240 a year. On a welded rail cart, an axle box hangs under a bent 25 mm steel seat, which reaches from 32 inboard of the box's middle to 96 outboard. We need the piece between them that gives the box a true face to bear on.

Datum is the axle's centre, with x toward the cart's end. The seat's face lies 145 above it. The box's top face lies at 130, runs from x = -85 to 255 and is 52 wide. A shim pack, 3 thick as a rule, must fit in the same gap. Two M20 bolts pass up into the seat at x = 172 and 225, and a 20 mm dowel at x = 85 sets the box's place.

The wheel pushes up with 95 kN. After welding, the seat can be up to 7 mm out of true. The frame fits no machine tool, but a portable mill can reach its underside.

A pad machined before welding would only copy the seat's error. So this one is sawn from 50 x 20 S235 flat bar, welded on, and then faced to 12 in place. The 8 of spare stock covers the 7 of error, and 12 plus the 3 of shims fills the gap of 15.

It is 340 long, to support the box's top face from end to end. Less its three holes it bears on 340 x 50 - 1080 = 15 900 mm², so 95 kN presses it with 6 MPa on average. At 50 wide, centred on the box, it leaves 7 of the seat free for the weld on the inner side and 71 on the outer.

The bolt holes are 22, which keeps the bolts out of the locating. That is left to the dowel's hole, reamed to 20.2, so the dowel drops in by hand with little play. All three are made after welding, in line with the seat's own holes.

The model, in build123d:

```python
"""Foot pad. x is measured from the axle; z = 0 is the seat's face, 145 above the axle, and z points down to the axle box."""

from build123d import *

CLEAR = {3: 3.4, 4: 4.5, 5: 5.5, 6: 6.6, 8: 9, 10: 11, 12: 13.5, 16: 17.5, 20: 22}
BOX_R = 130
BOX_CORNER = 45
FOOT_L = 255
BOX_BOLT = 20
FOOT_BOLTS = (172, 225)
SEAT_PAD_W = 50
SEAT_PAD_T = 12
FOOT_SPAN = (BOX_CORNER - BOX_R, FOOT_L)
DOWEL_D = 20
DOWEL_Y = 85
DOWEL_PLAY = 0.2
span = FOOT_SPAN
holes = [(DOWEL_Y, DOWEL_D + DOWEL_PLAY), *((x, CLEAR[BOX_BOLT]) for x in FOOT_BOLTS)]

with BuildPart() as pad:
    with Locations((span[0], 0)):
        Box(span[1] - span[0], SEAT_PAD_W, SEAT_PAD_T, align=(Align.MIN, Align.CENTER, Align.MIN))
    for x, d in holes:
        with Locations((x, 0)):
            Hole(d / 2)

result = pad.part
```
